This part closes the oil room of a robot's shoulder reducer and carries its motor. Two per robot, 2,000 a year.

Datum: the reducer's rear face, z outward.

- Reducer: case 360 across, spigot 250 × 7 high, O-ring 258 × 3 in its face. Sixteen M12 screws on a 322 circle, the first at 11.25° from level, pass through this part and the case into the frame. They hold 9,300 N m at the case.
- Motor: 174 square, 26 kg, mounting face at z = 132. Pilot 130 × 4, O-ring 140 × 3, four M10 on a 200 circle at 45°. Peak torque 64 N m.
- The motor's gear, up to 52 across, runs down the middle.
- Round it turns the reducer's carrier, 230 across, up to 4 mm past the datum. Its bolt heads, within 168 across, reach 20 mm past it.
- Two M16 × 1.5 oil ports, one at the top and one at the bottom. A coupling 32 across must fit beside the motor.
- Oil at up to 0.4 bar; the part must come off for service.

The shape is a stepped hollow drum, so I cast it in ductile iron with a sand core and mill the joints and seats.

A rim 352 across takes the sixteen screws. Their seats are milled to leave 12 mm under the heads. Above it stands a drum about 276 across, then a squarish neck that carries the motor. The neck leans in by 4° so that it leaves the sand.

A bore of 250 × 8 centres the part on the reducer, and one of 130 × 6 centres the motor. Both faces are flat beyond their O-rings. The M10 threads are blind, so no oil leaks along them.

The oil ports sit on the drum's roof at 117 mm radius. A 32 mm coupling there clears the neck by at least 8 mm and the motor's side by 14 mm.

Four M8 threads between the rim's screws jack the part off its O-ring. They also hold it on the mill.

CAD program (build123d, mm):

```python
"""Motor flange. z runs outward from the robot's middle plane; the reducer's rear face, the brief's datum, lies at z = 228."""

import math
from collections import namedtuple
from build123d import *

DRAFT, STOCK, LEAD_IN, GATE_ROOT = 1.5, 3, 0.8, 4
PITCH = {3: 0.5, 4: 0.7, 5: 0.8, 6: 1, 8: 1.25, 10: 1.5, 12: 1.75, 16: 2, 20: 2.5, 24: 3}
CLEAR = {3: 3.4, 4: 4.5, 5: 5.5, 6: 6.6, 8: 9, 10: 11, 12: 13.5, 16: 17.5, 24: 26}
CASE_Y = 228
FLANGE_RIM_Y = 240
FLANGE_DRUM_Y = 297
MOTOR_Y = 360
CASE_CIRCLE = 322
FLANGE_PILOT = 250
FLANGE_DRUM_D = 276
Bearing = namedtuple("Bearing", "d outer width")
Motor = namedtuple("Motor", "width length cover flange pilot circle screw shaft reach key rotor stack seal front rear")
MAIN_MOTOR = Motor(174, 180, 45, 18, 130, 200, 10, 32, 55, (10, 8, 40), 95, 85, 52, Bearing(40, 68, 15), Bearing(25, 52, 15))
X = Vector(1, 0, 0)
Z = Vector(0, 0, 1)
ORIGIN = Vector(0, 0, 0)


def polar(r, angle, z=0):
    return Vector(r * math.cos(math.radians(angle)), r * math.sin(math.radians(angle)), z)


def ring(circle, count, z=0, start=0, about=ORIGIN):
    """Points evenly spaced on a level circle."""
    return [about + polar(circle / 2, start + 360 * k / count, z) for k in range(count)]


def at(point, way=Z, x=None):
    """The place of a piece whose z points along way."""
    return Plane(origin=point, x_dir=x, z_dir=way).location


def outline(*points):
    """A face through corners (u, v) or, rounded, (u, v, radius)."""
    if sum(a[0] * b[1] - a[1] * b[0] for a, b in zip(points, points[1:] + points[:1])) < 0:
        points = points[::-1]
    spots, runs = [Vector(p[0], p[1]) for p in points], []
    for k, (here, point) in enumerate(zip(spots, points)):
        if len(point) < 3:
            runs.append([here])
            continue
        back, on = (spots[k - 1] - here).normalized(), (spots[(k + 1) % len(spots)] - here).normalized()
        half = math.acos(back.dot(on)) / 2
        leg = point[2] / math.tan(half)
        runs.append([here + back * leg, here + (back + on).normalized() * point[2] * (1 / math.sin(half) - 1), here + on * leg])
    edges = [Edge.make_three_point_arc(*run) for run in runs if len(run) == 3]
    edges += [Edge.make_line(a[-1], b[0]) for a, b in zip(runs, runs[1:] + runs[:1]) if (a[-1] - b[0]).length > 1e-6]
    return Face(Wire(edges))


def oblong(u, v, length, width, radius, angle=0):
    return Pos(u, v) * Rot(0, 0, angle) * outline(*[(a * length / 2, b * width / 2, radius) for a, b in ((1, 1), (-1, 1), (-1, -1), (1, -1))])


def prism(face, plane, low, high, edge=0):
    """A straight extrusion between two heights over a plane, its rims rounded by edge."""
    with BuildPart() as part:
        with BuildSketch(plane.offset(low)):
            add(face)
        extrude(amount=high - low, dir=plane.z_dir)
        if edge:
            fillet(part.faces().filter_by(plane).edges(), edge)
    return part.part


def slab(face, plane, below, above, edge=0, draft=DRAFT):
    """A cast plate: it leans in to both sides of its parting plane, and its rims are rounded by edge."""
    with BuildPart() as part:
        for amount in (a for a in (above, -below) if a):
            with BuildSketch(plane):
                add(face)
            extrude(amount=amount, taper=draft)
        if edge:
            fillet([e for f in part.faces().filter_by(plane) if abs(plane.to_local_coords(f.center()).Z) > 0.1 for e in f.edges()], edge)
    return part.part


def turned(profile, centre=ORIGIN, way=Z):
    """The solid of a profile of (radius, height[, corner radius]) about an axis."""
    with BuildPart() as part:
        with BuildSketch(Plane.XZ):
            add(outline(*profile))
        revolve(axis=Axis.Z)
    return at(centre, way) * part.part


def rod(d, low, high, centre=ORIGIN, way=Z, bore=0):
    return turned([(bore / 2, low), (d / 2, low), (d / 2, high), (bore / 2, high)], centre, way)


def cut(*solids):
    add(list(solids), mode=Mode.SUBTRACT)


def blend(part, solids, radius, mode=Mode.ADD):
    """Adds solids to a casting, or cuts them from it, and rounds the seams."""
    add(solids, mode=mode)
    fillet(part.edges(Select.NEW).sort_by(Axis(ORIGIN, (1, 2, 3))), radius)


Facing = namedtuple("Facing", "name points out d inner rise", defaults=(0, STOCK + 2))
Strip = namedtuple("Strip", "name points out d rise", defaults=(STOCK + 2,))
Flank = namedtuple("Flank", "name points out d depth")  # a wall from one point to the other; the waste, d wide, lies on its left
Bore = namedtuple("Bore", "name points out d depth cored lead", defaults=(0, LEAD_IN))
Groove = namedtuple("Groove", "name points out d depth width bore")
Drilled = namedtuple("Drilled", "name points out d depth")
Sunk = namedtuple("Sunk", "name points out d depth")
Reamed = namedtuple("Reamed", "name points out d depth")
Tapped = namedtuple("Tapped", "name points out d depth pitch", defaults=(0,))
Gate = namedtuple("Gate", "point out d")  # what stays of a casting's runner, on the parting


def gate_stub(gate):
    return rod(gate.d, -GATE_ROOT, 0, gate.point, gate.out)


def pitch_of(hole):
    return hole.pitch or PITCH[hole.d]


def pilot_of(hole):
    """Diameter and full depth of the drill that goes before a tap or reamer."""
    if isinstance(hole, Reamed):
        return hole.d - 0.15, hole.depth + 2
    if isinstance(hole, Tapped):
        return round(hole.d - pitch_of(hole) + 0.001, 1), hole.depth + 2.5 * pitch_of(hole)
    return hole.d, hole.depth


def point_of(d):
    """Length of a 140 degree drill point; drills over 25 are flat."""
    return d / 2 * math.tan(math.radians(20)) * (d <= 25)


def removed_by(f):
    r = f.d / 2
    if isinstance(f, Strip):
        a, b = map(Vector, f.points)
        return [prism(oblong(0, 0, (b - a).length + f.d, f.d, r), Plane((a + b) / 2, x_dir=b - a, z_dir=f.out), 0, f.rise)]
    if isinstance(f, Flank):
        a, b = map(Vector, f.points)
        return [prism(outline((0, 0), ((b - a).length, 0), ((b - a).length, f.d), (0, f.d)), Plane(a, x_dir=b - a, z_dir=f.out), -f.depth, 0)]
    if isinstance(f, Facing):
        profile = [(f.inner / 2, 0), (r, 0), (r, f.rise), (f.inner / 2, f.rise)]
    elif isinstance(f, Groove):
        profile = [(0, -f.depth), (r, -f.depth), (r, f.width - f.depth), (0, f.width - f.depth)]
    elif isinstance(f, Bore) and f.lead:
        profile = [(0, 0), (r + f.lead, 0), (r, -f.lead), (r, -f.depth), (0, -f.depth)]
    elif isinstance(f, (Bore, Sunk)):
        profile = [(0, 0), (r, 0), (r, -f.depth), (0, -f.depth)]
    else:
        d, depth = pilot_of(f)
        d = f.d if isinstance(f, Reamed) else d
        profile = [(0, 0), (r, 0), *[(r, -f.depth), (d / 2, -f.depth)] * (d < f.d), (d / 2, -depth), (0, -depth - point_of(d))]
    tool = turned(profile)
    return [at(p, f.out) * tool for p in f.points]


def machine(features):
    for kinds in ((Facing, Strip), (Bore, Groove, Sunk, Flank), (Drilled, Reamed, Tapped)):
        if tools := [tool for feature in features if isinstance(feature, kinds) for tool in removed_by(feature)]:
            cut(*tools)


FLANGE_RIM_R = 176
FLANGE_GATE = Gate(Vector(FLANGE_RIM_R + 0.5, 0, CASE_Y - STOCK), X, 20)
JACKING_HOLES = Tapped("jacking screws", ring(CASE_CIRCLE, 4, CASE_Y, 45), -Z, 8, 17)  # they also hold it on the mill
OIL_PLUGS = [polar(117, a, FLANGE_DRUM_Y - 1) for a in (90, 270)]


def motor_flange_skin():
    low = CASE_Y - STOCK
    with BuildPart() as part:
        add(turned([(0, low), (FLANGE_RIM_R, low), (FLANGE_RIM_R - 0.5, FLANGE_RIM_Y + 2, 2), (FLANGE_DRUM_D / 2 + 1, FLANGE_RIM_Y + 2, 5), (FLANGE_DRUM_D / 2 - 1, FLANGE_DRUM_Y + 1, 6), (0, FLANGE_DRUM_Y + 1)]))
        blend(part, slab(oblong(0, 0, 186, 186, 22), Plane.XY.offset(FLANGE_DRUM_Y - 5), 0, MOTOR_Y + STOCK - FLANGE_DRUM_Y + 5, 2, draft=4), 5)
    return part.part


def motor_flange_room():
    return turned([(0, CASE_Y - 40), (119, CASE_Y - 40), (121, CASE_Y - STOCK), (119, FLANGE_DRUM_Y - 16, 10), (84, FLANGE_DRUM_Y - 16, 10), (79, MOTOR_Y - 14, 10), (60, MOTOR_Y - 14, 3), (58, MOTOR_Y + 30), (0, MOTOR_Y + 30)])


MOTOR_FLANGE_CUTS = [
    Facing("reducer face", [(0, 0, CASE_Y)], -Z, 360, 230),
    Bore("reducer pilot", [(0, 0, CASE_Y)], -Z, FLANGE_PILOT, 8, 238),
    JACKING_HOLES,
    Drilled("reducer screws", ring(CASE_CIRCLE, 16, CASE_Y, 11.25), -Z, CLEAR[12], 15),
    Facing("motor face", [(0, 0, MOTOR_Y)], Z, 250, 90),
    Bore("motor pilot", [(0, 0, MOTOR_Y)], Z, MAIN_MOTOR.pilot, 6, 116),
    Tapped("motor screws", ring(MAIN_MOTOR.circle, 4, MOTOR_Y, 45), Z, MAIN_MOTOR.screw, 22),
    Sunk("screw seats", ring(CASE_CIRCLE, 16, FLANGE_RIM_Y + 4, 11.25), Z, 22, 4),
    Sunk("oil plug seats", [p + Z * 4 for p in OIL_PLUGS], Z, 24, 4),
    Tapped("oil plugs", OIL_PLUGS, Z, 16, 24, 1.5),
]

with BuildPart() as part:
    add(motor_flange_skin())
    cut(motor_flange_room())
    add(gate_stub(FLANGE_GATE))
    split(bisect_by=Plane.XY.offset(CASE_Y - 1))
    machine(MOTOR_FLANGE_CUTS)

result = part.part
```
